Inside a spring balancer, the free end of a hollow steel rod slides along a fixed, ground guide bar, 19.94 mm across. A bearing is needed between them. It travels with the rod, 165 mm to and fro, at up to 0.3 m/s, under a side load of about 100 N. The rod's end has an M36 × 2 thread outside, so it may be bored to 27 mm at most, and 30 mm deep. The can is closed and greased when it is built, and nobody reaches this place between overhauls. Yearly need: 1,500.

A plain sleeve is enough. The pressure is 100 / (20 × 25) = 0.2 MPa, which phosphor bronze on a ground bar bears easily with the grease it gets at assembly. A ball bushing would not fit in 27 mm.

The sleeve is 25 mm long and 26.05 across, for a press fit in a 26 mm seat. That leaves the rod nearly 4 mm of steel under its thread and the bronze a 3 mm wall. The bore is turned to 20.04, 0.10 over the bar; pressing in takes up part of this, and the rest is running play.

It is turned from bronze tube, outside and bore in one chucking, so that both run true. Chamfers of 0.5 mm lead it into the rod and onto the bar.

The part in CadQuery (millimetres):

```python
"""Guide bush."""

import cadquery as cq

GUIDE_D = 20

bush = (
    cq.Workplane("XY")
    .circle(26.05 / 2)
    .circle((GUIDE_D + 0.04) / 2)
    .extrude(25)
    .faces("<Z or >Z")
    .edges()
    .chamfer(0.5)
)

result = bush
```
